- Holds the idler of a toothed-belt drive and is pulled outward to tension the belt. Two drives per machine, 100 forks a year.
- Datum: the idler's axis, upright on a flat seat.
- Idler: flanges 23 mm across, inner sleeve 18.8 mm long standing 0.1 mm above the seat, bore 5 mm, on a 5 x 26 mm pin.
- The 15 mm belt runs with its middle 9.5 mm above the seat and leaves to one side.
- The seat has a pocket 16.3 mm wide and 4 mm deep along the belt, in which the fork slides.
- On the far side a wall stands 22.5 mm from the axis. An M4 screw comes through it at belt height, with a 2.2 mm lock nut on the wall's inner face.
- A cover lies 27 mm above the seat.
- Belt pull: 70 N a strand at rest, up to 130 N running, so 260 N on the idler.

The belt's 260 N has to pass from a pin to one screw at the same height. A U milled from 6061 does this: two 4 mm legs, 19 mm apart, joined by a 5 mm back with the M4 thread. The gap leaves the idler's sleeve 0.2 mm of play. The throat is 12 mm from the axis, 0.5 mm clear of the flanges.

The lower leg fills the pocket's depth, and the 16 mm width slides in it with 0.3 mm of play. This keeps the fork from turning with the screw.

Both legs are reamed in line to 4.98 mm, so the pin presses in and stays square to the belt. The 26 mm pin sits 3.5 mm deep in each leg, which sees 130 / (5 x 3.5) = 7.4 MPa. The back, taken as a beam of 23 mm span with 12 mm of width left beside the thread, reaches about 30 MPa.

CAD program (CadQuery, mm):

```python
"""Idler fork."""

import cadquery as cq

PRESS = 0.02

BELT_Z = 9.5
FORK_NOSE = 6
FORK_THROAT = 12
FORK_BACK = 17
FORK_W = 16
FORK_LEG = 4
FORK_GAP = 19

result = (
    cq.Workplane("XZ")
    .polyline([
        (-FORK_NOSE, -FORK_LEG),
        (FORK_BACK, -FORK_LEG),
        (FORK_BACK, FORK_GAP + FORK_LEG),
        (-FORK_NOSE, FORK_GAP + FORK_LEG),
        (-FORK_NOSE, FORK_GAP),
        (FORK_THROAT, FORK_GAP),
        (FORK_THROAT, 0),
        (-FORK_NOSE, 0),
    ])
    .close()
    .extrude(FORK_W / 2, both=True)
    .faces(">Z").workplane(origin=(0, 0, 0)).hole(5 - PRESS)
    .faces(">Z").edges("%CIRCLE").chamfer(0.3)
    .faces(">X").workplane(origin=(0, 0, BELT_Z)).hole(4)
)
```
